The last joint of a welding robot drives a tool body that houses a small circuit board. A separate piece is wanted between them, so that the board can be fitted first. Heights count from the piece's lip, which faces the joint.

- Joint flange: Ø85.9, 5 mm thick, to be centred and sunk level with the lip. Ten M3 screws on Ø76, at 18° and every 36°, reach 6.5 mm beyond it.
- A radial M2.5 screw at 115° fixes the flange's angle and needs a 4.6 mm wide opening.
- Tool body: Ø94, its face 12 mm below the lip, with a round room of Ø66 in it. Eight M3 threads on Ø76, every 36° except at 0° and 180°, take 5 mm of screw.
- Wires pass to the board through the middle.
- Torque up to 34 N m.
- 1,000 a year.

Two sets of screws share one circle, so the ring has to keep them apart. The coupling screws stand at 18° and every 36°; the body's eight screws lie midway between, about 12 mm away. The body's screws are countersunk into the recess floor, because the joint flange must lie flat over them.

The ring is turned from thick 6061-T6 tube, drilled and tapped. An Ø86 recess, 5 mm deep, centres the flange. The 7 mm floor below it lets the M3 threads run right through, and the screws' 6.5 mm stops short of the tool body. M3 × 12 countersunk screws pass that floor and enter the body by 5 mm.

A spigot of Ø65.9, 2 mm high, centres the ring in the body's room. The Ø60 bore leaves the way open for the wires. At 2.2 kN each and a friction of 0.15, eight screws hold 8 × 2,200 × 0.15 × 0.038 = 100 N m against 34. A 4.6 mm slot through the rim admits the locating screw.

CAD program (CadQuery, mm):

```python
"""Coupling ring."""

from math import cos, radians, sin
import cadquery as cq

r = 47
port_r = 45.5
# coupling
bolt = 3
bolt_r = 38
RECESS = 5  # of a port, which centres the flange
BOLTS = 10
KEY_ANGLE = 115  # of the radial locating screw
KEY_SLOT = 4.6
PORT_SLIP = 0.05  # off the radius of a flange in its port, and of the coupling ring in the tool body
flange_r = port_r - 2.5
TOOL_RING = -12
TOOL_ROOM_R = 33
TOOL_SCREW_ANGLES = [a for a in range(0, 360, 36) if a % 180]
CLEAR = {3: 3.4}


def polar(r, angle):
    return r * cos(radians(angle)), r * sin(radians(angle))


def around(r, angles):
    return [polar(r, a) for a in angles]


def broken(points):
    """Corners (r, z) of a turned outline; a third number chamfers that corner."""
    out = []
    for before, p, after in zip([points[-1], *points], points, [*points[1:], points[0]]):
        if len(p) == 2:
            out.append(p)
            continue
        here = cq.Vector(*p[:2])
        for q in (before, after):
            corner = here + (cq.Vector(*q[:2]) - here).normalized() * p[2]
            out.append((corner.x, corner.y))
    return out


def coupling_ring_outline():
    return [(TOOL_ROOM_R - 3, TOOL_RING - 2, 0.3), (TOOL_ROOM_R - PORT_SLIP, TOOL_RING - 2, 0.4), (TOOL_ROOM_R - PORT_SLIP, TOOL_RING),
            (r, TOOL_RING, 0.3), (r, 0, 0.5), (flange_r, 0, 0.4), (flange_r, -RECESS), (TOOL_ROOM_R - 3, -RECESS, 0.5)]


key_slot = (
    cq.Workplane("XY")
    .box(8, KEY_SLOT, RECESS, centered=(True, True, False))
    .translate((port_r, 0, -RECESS))
    .rotate((0, 0, 0), (0, 0, 1), KEY_ANGLE)
)

collar = (
    cq.Workplane("XZ")
    .polyline(broken(coupling_ring_outline()))
    .close()
    .revolve(360, (0, 0), (0, 1))
    .copyWorkplane(cq.Workplane("XY"))
    .polarArray(bolt_r, 180 / BOLTS, 360, BOLTS)
    .hole(bolt)
    # countersunk clearance holes for ISO 10642
    .copyWorkplane(cq.Workplane("XY", origin=(0, 0, -RECESS)))
    .pushPoints(around(bolt_r, TOOL_SCREW_ANGLES))
    .cskHole(CLEAR[3], 2 * 1.12 * 3, 90)
    .cut(key_slot)
)

result = collar
```
